160 of these are needed a year, four for each trolley. They carry a sprung bumper band and let it slide 30 mm along a fixed sheet.

Distances run inward from the band's inner face.
- The band is 3 mm thick, with a 5.5 mm hole at each stud.
- The fixed sheet lies from 4 to 5.9 mm. Its slot is 12.5 mm high and 42 mm long, with round ends that stop the travel both ways.
- The band must not rub on the sheet or come out of the slot sideways.
- At two of the four, the stud presses a switch plunger of 7 mm diameter whose axis is at 11.9 mm, and holds a spring anchor with a 4.5 mm long M5 thread at its inner end. Each spring pulls with up to 45 N.
- It works wet and without grease.

Slot length less travel leaves 12 mm for the sliding diameter. In a slot 12.5 mm high it has 0.25 mm above and below, enough for the sheet's paint.

A collar of 20 × 3 mm sits against the band. It is wider than the slot and stops 1 mm short of the sheet. So the band is kept off on both sides and cannot wander out.

The stud is 18 mm long. It covers the switch plunger fully, which ends at 15.4 mm, and leaves a little over.

One M5 thread runs right through. The band's screw uses the outer end and the spring anchor the inner one, so all four studs are the same part.

I turn it from 304 bar. The surface slides on painted sheet in the wet, and a plated or painted stud would soon be bare. The spring's 45 N is slight for 12 mm of steel.

The part in build123d (millimetres):

```python
"""Bumper stud."""

from collections import namedtuple
from build123d import *

Z = Vector(0, 0, 1)
UP = (Align.CENTER, Align.CENTER, Align.MIN)
COARSE = {3: 0.5, 4: 0.7, 5: 0.8, 6: 1, 8: 1.25, 10: 1.5, 12: 1.75, 14: 2}
Turned = namedtuple("Turned", "start outside inside edge cone", defaults=((), 0.5, None))  # outside, inside: (diameter, length) along z; cone: at the upper end
STUD_D = 12
STUD_LENGTH = 18
STUD_COLLAR = (20, 3)
Jig = namedtuple("Jig", "at along d depth kind pitch", defaults=("drill", None))  # kind: drill, blind, ream, tap or blind tap


def aim(at, along, across=None):
    """A place whose z axis points along."""
    return Location(Plane(origin=at, x_dir=across, z_dir=along))


def pierce(spots, along, d, depth):
    with Locations(*[aim(at, along) for at in spots]):
        Cylinder(d / 2, depth, align=UP, mode=Mode.SUBTRACT)


def drill(holes):
    """The holes that are drilled, reamed or tapped in a jig. A blind thread has three pitches of core hole under it."""
    for hole in holes:
        pierce([hole.at], hole.along, hole.d, hole.depth)
        if hole.kind == "blind tap":
            pitch = hole.pitch or COARSE[hole.d]
            pierce([hole.at], hole.along, hole.d - pitch, hole.depth + 3 * pitch)


def contour(start, steps, edge, side):
    """Corners (r, z) of a stepped outside (side 1) or bore (side -1); its ends and proud shoulders are chamfered."""
    points, z = [], start
    for k, (d, length) in enumerate(steps):
        r = d / 2
        proud = [not 0 <= j < len(steps) or (side * (d - steps[j][0]) > 5 * edge) for j in (k - 1, k + 1)]
        points += [(r - side * edge, z), (r, z + edge)] if proud[0] else [(r, z)]
        z += length
        points += [(r, z - edge), (r - side * edge, z)] if proud[1] else [(r, z)]
    return points


def spin(shape):
    """Revolves a Turned shape about z."""
    outside = contour(shape.start, shape.outside, shape.edge, 1)
    if shape.cone:
        r, top = outside[-2][0], outside[-1][1]
        outside[-2:] = [(r, top - shape.cone[1]), (r - shape.cone[0], top)]
    inside = contour(shape.start, shape.inside, shape.edge, -1) if shape.inside else [(0, outside[0][1]), (0, outside[-1][1])]
    with BuildSketch(Plane.XZ) as section:
        Polygon(*outside, *inside[::-1], align=None)
    revolve(section.sketch, Axis.Z)


BUMPER_STUD = Turned(0, [STUD_COLLAR, (STUD_D, STUD_LENGTH - STUD_COLLAR[1])], edge=0.4)
BUMPER_STUD_HOLES = [Jig((0, 0, 0), Z, 5, STUD_LENGTH, "tap")]

with BuildPart() as stud:
    spin(BUMPER_STUD)
    drill(BUMPER_STUD_HOLES)

result = stud.part
```
